Front bodywork for a goods carrier: it hides the hull's bow, holds the lamps and sheds water from the bed's front edge. Datum: ground, midway between the axles; x across, y rearward, z up, mm.

- Steel bow plate behind it: y -646.5 at z 245, leaning forward 20.6° with height; outside x ±154 it is swept back 27°. M6 clearance holes, 8 wide and square to the plate, at x ±110, z 286.5 and 436.5 on its front face.
- Bed's front edge: y -586, z 612.
- Side panels' outer faces: x ±452, z 497 to 597.
- Bumper arms pass through at x ±257.7, z 317.5; each is 9.5 wide and 75 high.
- Bumper tube: 22.7 clear of the bow plate, up to z 485.
- Two lamp lenses, 25.5 high, 199 wide above and 170 below, centred at x ±304, z 527.5 and turned 9° in the cheeks, outer ends up. Each is glued to a frame behind the shell.
- Glued under the hood's rear edge: a brace on edge, 760 long and 9.5 thick, and a gutter, 824 long, that catches what runs through the 1 mm seam at the bed.
- Front wheels turn behind it, outside x ±303.
- Spray, sun, stones. 300 a year.

A large, light shell at 300 a year suits vacuum forming: one simple tool and ABS sheet, painted, with the openings routed afterwards. The shell has about 1.36 times the area that it covers, so a 3 mm sheet would average only 2.2 once formed; the 3 mm wall needs 4 mm sheet, which averages 2.9.

The front and cheeks follow the bow plate's angles, so the shell lies close to the plate and behind the bumper tube. No screw needs to pass through its face: studs can be bonded inside, opposite the four holes.

Every face but the hood ribs' rear ends slopes away from the open rear, and outer edges have a 6 mm radius; both help the sheet to draw and leave the tool. Those rib ends face 7 degrees backward, so the shell must come off the tool forward and 15 degrees upward, which gives them 8 degrees of draft. Above the lip a hood rises at about 21 degrees to the bed's edge. Four shallow ribs, 4 high, stiffen its flat span.

The arm slots are 12.5 x 79, which leaves 1.5 at each side and 2 above and below. The sides stop at x ±290 and step outward only above z 447, over the wheels. Below z 258 the rear trim at y -587 clips them, to x ±281 at the lower edge.

The model, in build123d:

```python
"""Nose."""

import functools
import math
from build123d import *

def sin(degrees):
    return math.sin(math.radians(degrees))


def cos(degrees):
    return math.cos(math.radians(degrees))


def tan(degrees):
    return math.tan(math.radians(degrees))


SHEET = 2.28
THICK = 9.53
SKIN = 3
SKIN_R = 6
TRIM_R = 10
WALL_X, FLANK_X, DECK_X = 290, 452, 429
SKIRT_Z = 245
ARCH_Z = 447
FENDER_LOW_Z = 497
DECK_Z = 612
DECK_FRONT = -587
CHIN_X, CHIN_Y, RAKE, SWEEP, LIP_Z = 155, -651, 20.6, 27, 500
CREASE, BAND_FOOT = (195, -732, 556), (198, 535)  # front corner of the hood; x, z of the band below it
HOOD_CORNER = (427, -636, 594)
NOSE_CORNER = [(FLANK_X, 566), (439, 575), (428, 593)]  # x, z along the facet between nose and flank
RIB_SLOPE = 28  # of the hood's formed ribs
HOOD_RIBS, HOOD_RIB_PITCH, HOOD_RIB_W, HOOD_RIB_H = 4, 61, 26, 4
LAMP_AT, LAMP_SLANT, LAMP_TOP, LAMP_BOTTOM, LAMP_H, LAMP_R = (304, 527.5), 9, 200, 170, 26, 1.7
HULL_X = WALL_X - SKIN
INNER_X = HULL_X - SHEET
BUMPER_BLOCK = (22.225, 38.1, 75)
BUMPER_X = INNER_X - BUMPER_BLOCK[0] - THICK / 2
BRACKET_Z = 317.5
BRACKET_SLOT = (12.5, 79)
LEFT = (1, 0, 0)
AFT = (0, 1, 0)


def outline(points):
    """A face through the corners, facing +Z whichever way they run."""
    turn = sum(a[0] * b[1] - a[1] * b[0] for a, b in zip(points, [*points[1:], points[0]]))
    return Face(Wire.make_polygon([(p[0], p[1], 0) for p in (points if turn > 0 else points[::-1])]))


def routed(points):
    """An outline whose inside corners keep the trimming cutter's radius."""
    turns = [(b[0] - a[0]) * (c[1] - b[1]) - (b[1] - a[1]) * (c[0] - b[0]) for a, b, c in zip(points[-1:] + points, points, points[1:] + points[:1])]
    area = sum(a[0] * b[1] - a[1] * b[0] for a, b in zip(points, points[1:] + points[:1]))
    with BuildSketch() as shape:
        add(outline(points))
        fillet([shape.vertices().sort_by_distance((*p, 0))[0] for p, turn in zip(points, turns) if turn * area < 0], TRIM_R)
    return shape.sketch


def both_sides(half):
    return [*half, *((-x, y) for x, y in reversed(half))]


def beside(points, distance, closed=False):
    """The corners of the line that runs so far to the left of the given one."""
    corners = [Vector(*p) for p in points]
    ends = list(zip(corners, corners[1:] + corners[:1]))[: None if closed else -1]
    normals = [(b - a).normalized().rotate(Axis.Z, 90) for a, b in ends]
    pairs = zip(normals[-1:] + normals, normals) if closed else zip(normals[:1] + normals, normals + normals[-1:])
    return [tuple(p + (m + n) * (distance / (1 + m.dot(n))))[:2] for p, (m, n) in zip(corners, pairs)]


def swell(plane, corners, height, depth=0.0, slope=RIB_SLOPE):
    """A raised pad with sloping sides on corners that run anticlockwise, or what lies so deep under it; it reaches 1 below the plane."""
    with BuildPart() as pad:
        loft([plane.offset(h) * outline(beside(corners, h / tan(slope) + depth * tan(slope / 2), closed=True)) for h in (-1, height)], ruled=True)
    return pad.part


def facet(a, b, c, inside=(0, 0, 400)):
    """The plane through three corners, facing out."""
    a, b, c = Vector(a), Vector(b), Vector(c)
    normal = (b - a).cross(c - a)
    return Plane(a, z_dir=normal if normal.dot(a - Vector(inside)) > 0 else -normal)


def mirrored(plane, scale=(-1, 1, 1)):
    return Plane([k * v for k, v in zip(scale, plane.origin)], z_dir=[k * v for k, v in zip(scale, plane.z_dir)])


def faceted(facets, depth, radius=SKIN_R):
    """The body inside the facets with its edges rounded, or what lies so deep under its face."""
    with BuildPart() as body:
        Box(1400, 2000, 1600)
        for plane in facets:
            split(bisect_by=plane.offset(-radius), keep=Keep.BOTTOM)
        offset(amount=radius - depth, kind=Kind.ARC)
    return body.part


def bow_y(x, z, depth=0.0):
    """Where the raked, swept front lies, or a face so deep behind it."""
    swept = tan(SWEEP) * (abs(x) - CHIN_X) + depth * math.hypot(1, tan(RAKE), tan(SWEEP))
    return CHIN_Y - (z - SKIRT_Z) * tan(RAKE) + max(depth / cos(RAKE), swept)


def on_bow(x, z, depth=0.0):
    return Vector(x, bow_y(x, z, depth), z)


FRONT = facet(on_bow(0, SKIRT_Z), on_bow(CHIN_X, SKIRT_Z), on_bow(0, LIP_Z))
CHEEK = facet(on_bow(CHIN_X, SKIRT_Z), on_bow(WALL_X, SKIRT_Z), on_bow(CHIN_X, LIP_Z))
BROW = facet(on_bow(0, LIP_Z), on_bow(CHIN_X, LIP_Z), CREASE)
HOOD = facet(CREASE, (0, DECK_FRONT, DECK_Z), (DECK_X, DECK_FRONT, DECK_Z))
BAND = facet(on_bow(*BAND_FOOT), CREASE, HOOD_CORNER)
LAMP = Plane(on_bow(*LAMP_AT), x_dir=(cos(SWEEP), sin(SWEEP), 0), z_dir=CHEEK.z_dir)
LAMP = Plane(LAMP.location * Rot(0, 0, LAMP_SLANT))
LAMPS = [LAMP, Plane(mirrored(LAMP).origin, x_dir=(LAMP.x_dir.X, -LAMP.x_dir.Y, -LAMP.x_dir.Z), z_dir=mirrored(LAMP).z_dir)]


def nose_form(depth):
    """The nose before trimming, as a solid: its outside, or its tool at depth SKIN."""
    hood = Plane((0, CREASE[1], CREASE[2]), x_dir=LEFT, z_dir=HOOD.z_dir).offset(-depth)
    length = math.hypot(DECK_FRONT - CREASE[1], DECK_Z - CREASE[2]) - SKIN_R / 2
    with BuildPart() as form:
        add(faceted([FRONT, BROW, HOOD, CHEEK, BAND, mirrored(CHEEK), mirrored(BAND), Plane((0, DECK_FRONT + 60, 0), z_dir=AFT)], depth))
        for k in range(HOOD_RIBS):
            x = (k - (HOOD_RIBS - 1) / 2) * HOOD_RIB_PITCH
            rib = [(x - HOOD_RIB_W / 2, SKIN_R), (x + HOOD_RIB_W / 2, SKIN_R), (x + HOOD_RIB_W / 2, length), (x - HOOD_RIB_W / 2, length)]
            add(swell(hood, rib, HOOD_RIB_H, depth))
    return form.part


NOSE_EDGE = [(WALL_X, SKIRT_Z), (WALL_X, ARCH_Z), (FLANK_X, FENDER_LOW_Z), *NOSE_CORNER, (NOSE_CORNER[-1][0], DECK_Z + 10)]


def lamp_window(play=0.0):
    with BuildSketch() as window:
        add(outline(beside(both_sides([(LAMP_BOTTOM / 2, -LAMP_H / 2), (LAMP_TOP / 2, LAMP_H / 2)]), play, closed=True)))
        fillet(window.vertices(), LAMP_R)
    return window.sketch


def bracket_slot():
    with BuildSketch() as slot:
        RectangleRounded(*BRACKET_SLOT, 3.3)
    return slot.sketch


@functools.cache
def make_nose():
    with BuildPart() as nose:
        add(nose_form(0))
        add(nose_form(SKIN), mode=Mode.SUBTRACT)
        extrude(Plane.XZ.offset(-DECK_FRONT - 30) * routed(both_sides(NOSE_EDGE)), 200, mode=Mode.INTERSECT)
        split(bisect_by=Plane.XZ.offset(-DECK_FRONT))
        for lamp in LAMPS:
            extrude(lamp * lamp_window(), 2 * SKIN, both=True, mode=Mode.SUBTRACT)
        for side in (-1, 1):
            extrude(Plane.XZ.offset(500) * Pos(side * BUMPER_X, BRACKET_Z) * bracket_slot(), 300, mode=Mode.SUBTRACT)
    return nose.part


result = make_nose()
```
